- Throttles liquid R134a on its way to a chiller's evaporator, from about 11 bar to about 2 bar, with enough flow for 435 W of cooling. It has no moving parts.
- Datum: the mouth of the filter-drier's outlet, which faces left, 15.5 mm above the base.
- Drier: takes a 2 mm tube, 8 mm deep.
- Feed tee: its mouth faces down, 54 mm to the left, 29 mm to the rear and 51 mm up. It also takes a 2 mm tube, 8 mm deep.
- A clip on the base can hold a round bundle of 38 mm. It is 25 mm wide, and its axis runs front to rear, 28 mm to the left and 18 mm up. Its middle is 14.4 mm to the rear.
- A compressor on the same base shakes it. Both joints must stay tight for life.
- Test pressure 30 bar. 2,000 a year.

A long, fine bore drops the pressure mainly by friction. This tube has a 1 mm bore and is 2 mm outside, to fit both sockets. It is about 1.47 m long, most of it in 12 turns of 113 mm. The flow is to be tested, and the number of turns is the way to correct it.

The turns have a centre-line radius of 18 mm, so the coil is 38 mm outside and snaps into the clip. The clip covers 25 mm of its 29 mm pitch length and holds nearly every turn against the compressor's shaking. At 2.4 mm pitch the turns stay 0.4 mm apart and do not chafe.

The coil also covers the 29 mm from drier to tee. One lead runs straight out of the drier. The other leaves sideways and turns up into the tee with a 12 mm bend, six diameters, so the bore stays round.

Soft copper bends easily and brazes to both neighbours. The wall is as thick as the bore's radius, so at 30 bar its stress peaks at the bore, at 3 × (1² + 0.5²) / (1² − 0.5²) = 5 MPa. Soft copper yields only at 30 MPa or more.

The model, in build123d:

```python
"""Capillary. Wound between its two leads; the coil clip grips nearly every turn.

The origin is on the floor under the middle of the cabinet's rear, with x to the right, y to the front and z up.
The brief's datum, the mouth of the drier's outlet, is at (6, 100.8, 41).
"""

from math import cos, radians
from build123d import *

SKIN, FRAME, PLATE = 1, 1.5, 3  # sheet of covers, chassis and brackets, bent at a radius of one thickness
REAR_IN = SKIN + FRAME
KEYHOLE_X = -64
KEYHOLE_Z = (124, 197)
FOAM = 6
FLANGE_T = 4
DRAIN_BACK = 1.5
DRAIN_Y = REAR_IN + FLANGE_T + DRAIN_BACK + PLATE  # inner face of the drain bracket
TUBE_PITCH = 30
TUBES = 16
CONDENSER_AT = (455, 153.5)
ROW_PITCH = TUBE_PITCH * cos(radians(30))
TUBE_AT = [(CONDENSER_AT[0] + (i % 2 - 0.5) * ROW_PITCH, CONDENSER_AT[1] + ((TUBES - 1) / 2 - i) * TUBE_PITCH / 2) for i in range(TUBES)]
EVAP_AT = (KEYHOLE_X, sum(KEYHOLE_Z) / 2)
EVAP_DEPTH = 30
EVAP_PITCH = (32, 107)
EVAP_STUBS = (18, 14)
EVAP_FACE = DRAIN_Y + FOAM + EVAP_DEPTH
(COOLANT_X, FEED_X), (LOW_Z, HIGH_Z) = ((middle - pitch / 2, middle + pitch / 2) for middle, pitch in zip(EVAP_AT, EVAP_PITCH))
LAP = 8
TEE_ARM = 15
TEE_SEAT = TEE_ARM - LAP
LIQUID_Z = TUBE_AT[-1][1]
TEE_2 = (FEED_X, EVAP_FACE + EVAP_STUBS[0] + TEE_SEAT, LOW_Z)
CAPILLARY_D, CAPILLARY_BORE, CAPILLARY_R, CAPILLARY_PITCH, CAPILLARY_TURNS, CAPILLARY_BEND, CAPILLARY_X = 2, 1, 18, 2.4, 12, 12, -22
DRIER_AT = (48, TEE_2[1] + CAPILLARY_TURNS * CAPILLARY_PITCH, LIQUID_Z)
DRIER_L = 84
CAPILLARY_IN = [(DRIER_AT[0] - DRIER_L / 2 + LAP, *DRIER_AT[1:]), (CAPILLARY_X, *DRIER_AT[1:])]
CAPILLARY_OUT = [(CAPILLARY_X, TEE_2[1], LIQUID_Z), (*TEE_2[:2], LIQUID_Z), (*TEE_2[:2], LOW_Z - TEE_SEAT)]
LEFT = (-1, 0, 0)
REAR = (0, -1, 0)
DOWN = (0, 0, -1)
CUT = Mode.SUBTRACT


def aim(at, way, across=None):
    return Plane(at, x_dir=across, z_dir=way).location


def pipe(path, d, bore):
    with BuildPart() as piece:
        with BuildSketch(Plane(path @ 0, z_dir=path % 0)):
            Circle(d / 2)
            Circle(bore / 2, mode=CUT)
        sweep(path=path)
    return piece.part


def route(corners, radius):
    with BuildLine() as path:
        FilletPolyline(*corners, radius=radius) if len(corners) > 2 else Line(*corners)
    return path.wire()


start = Vector(CAPILLARY_IN[-1])
helix = aim(start + (0, 0, CAPILLARY_R), REAR, DOWN) * Helix(CAPILLARY_PITCH, CAPILLARY_TURNS * CAPILLARY_PITCH, CAPILLARY_R, lefthand=True)
leads = [pipe(route(corners, CAPILLARY_BEND), CAPILLARY_D, CAPILLARY_BORE) for corners in (CAPILLARY_IN, CAPILLARY_OUT)]
with BuildPart() as coil:
    with BuildSketch(Plane(start, z_dir=LEFT)):
        Circle(CAPILLARY_D / 2)
        Circle(CAPILLARY_BORE / 2, mode=CUT)
    sweep(path=helix, is_frenet=True)
    add(leads)

result = coil.part
```
